This plate carries the switch gear of a valve actuator. Origin: the camshaft's axis; x toward the terminals, y toward the handwheel.

The housing offers a round seat 132 mm across, with M4 threads at (±42.5, ±42.5). The seat ends straight at y = -51.3, where the roof of the motor's gear chamber rises above it. The 8 mm camshaft needs a bearing here: a bush 10 mm outside. A second 8 mm shaft rises at (50, 27); its 14 mm collar must be kept below.

M3 screws hold the switches at (-19.1, -21.7), (3.1, -32), (25.3, 42) and (19, 18.4), and the fuse holders at (-12, 38) and (-12, 53). An M4 screw holds the capacitor at (-28, 10). Nobody can reach underneath. Wires come up near (64, -12), and through a 13 mm grommet at (-3, -61).

Loads are light. The housing is sealed, but sees -30 to 70 °C and some condensation. We make 3,000 a year.

Everything stands on one flat face, so the part is a laser-cut plate without bends. It is 4 mm of S235. That gives an M3 screw 4/0.5 = 8 turns of thread, so switches and fuses screw straight into the plate and need no nuts below.

The outline is a 131.8 mm disc, which drops into the seat with 0.1 mm all round. Its front is cut straight at y = -50.5, 0.8 mm clear of the seat's straight end and 4 mm clear of the grommet. A notch, 30 mm wide with rounded corners, lets the terminal wires up at the side.

The centre hole is reamed to 10 mm, and the camshaft's bush is pressed in. Together with the seat's fit this keeps the shaft central. The hole at (50, 27) is 8.5 mm: it passes the second shaft but holds down its 14 mm collar. Four 4.5 mm holes take the plate's own screws.

The plate is zinc plated all over, because condensation would rust the cut edges.

The model, in build123d:

```python
"""Switch plate."""

from build123d import *

DECK_T = 4
DECK_D = 132
DECK_SCREW = 42.5
HAND_M = 1.5
HAND_D = 18
HAND_N = 60
HAND_X = (HAND_M * HAND_N + HAND_D) / 2
SHAFT_D = 8
SLEEVE_D = 10
CRANK = 4
TORQUE_Y = 27
TORQUE_X = HAND_X - CRANK
SWITCH_HOLES = [(-19.1, -21.7), (3.1, -32)]  # from the cam's axis
TORQUE_TURN = -80
CAPACITOR_AT = (-28, 10)
FUSES_AT = [(-12, 38), (-12, 53)]


def square(half):
    return [(half, half), (-half, half), (-half, -half), (half, -half)]


def deck_outline(grow=0):
    with BuildSketch() as sketch:
        Circle((DECK_D - 0.2) / 2 + grow)
        with Locations((0, -70.5 - 8 * grow)):
            Rectangle(DECK_D, 40, mode=Mode.SUBTRACT)
    return sketch.sketch


TORQUE_STACK = Pos(TORQUE_X, TORQUE_Y) * Rot(Z=TORQUE_TURN)
SWITCH_TAPS = [*SWITCH_HOLES, *[tuple((TORQUE_STACK * Pos(*hole)).position)[:2] for hole in SWITCH_HOLES]]
DECK_TAPS = SWITCH_TAPS + FUSES_AT

cut = Mode.SUBTRACT
with BuildPart() as part:
    with BuildSketch():
        add(deck_outline())
        with Locations((68, -14)):  # way for the wires
            RectangleRounded(20, 30, 4, mode=cut)
        for d, places in ((SLEEVE_D, [(0, 0)]), (SHAFT_D + 0.5, [(TORQUE_X, TORQUE_Y)]), (4.5, square(DECK_SCREW)), (3, DECK_TAPS), (4, [CAPACITOR_AT])):
            with Locations(*places):
                Circle(d / 2, mode=cut)
    extrude(amount=DECK_T)

result = part.part
```
